After a grain tester's measuring cell is filled to overflowing, a swinging steel blade carries this piece across the top to push the heap off, always to the same level. Heights are from the cell's rim. The blade is 80 mm long; its flat face runs from 12 to 24 mm up and has three M3 screw holes 30 mm apart, 17.5 mm up. Under each screw's head a 9 mm washer presses on this piece. The levelling edge belongs 1 mm up, and each machine needs it set to that by up to 1 mm either way. Kernels sometimes jam against the rim; the drive can then push with about 15 N at the blade's middle, and neither kernel nor cell may be damaged. Dry, dusty and slightly oily grain. 2,000 a year.

The edge has to be firm enough to push loose grain and soft enough to ride over a trapped kernel, so it is a flat strip of rubber. NBR stands the oil in soybeans and corn. The strip is 2 mm thick, 80 mm long like its blade, and 23 mm high. With its edge 1 mm above the rim, 11 mm of rubber hangs free below the steel and can bend; the rest lies flat against the blade.

Three slots, 3.4 mm wide with 2 mm of travel, let the height be set by 1 mm up or down before the screws are tightened. A steel-rule die cuts outline and slots in one stroke from sheet and leaves the lower edge square, which a levelling edge needs. Corners have a 1 mm radius.

The model, in CadQuery:

```python
"""Wiper. Its square edge levels the grain, and gives way to a kernel that jams on the rim.

The origin is the middle of the face that lies on the blade, 12.5 mm above the cell's rim; y points up.
"""

import cadquery as cq

M3_HOLE = 3.4
LONG_SLOT = 2
BLADE_L = 80
WIPER = (BLADE_L, 23, 1)
WIPER_T = 2
WIPER_HOLES = [(x, 5) for x in (-30, 0, 30)]

length, width, corner_r = WIPER

result = (
    cq.Workplane("XY")
    .box(length, width, WIPER_T, centered=(True, True, False))
    .edges("|Z")
    .fillet(corner_r)
    .faces(">Z")
    .workplane(origin=(0, 0, WIPER_T))
    .pushPoints(WIPER_HOLES)
    .slot2D(LONG_SLOT + M3_HOLE, M3_HOLE, 90)
    .cutThruAll()
)
```
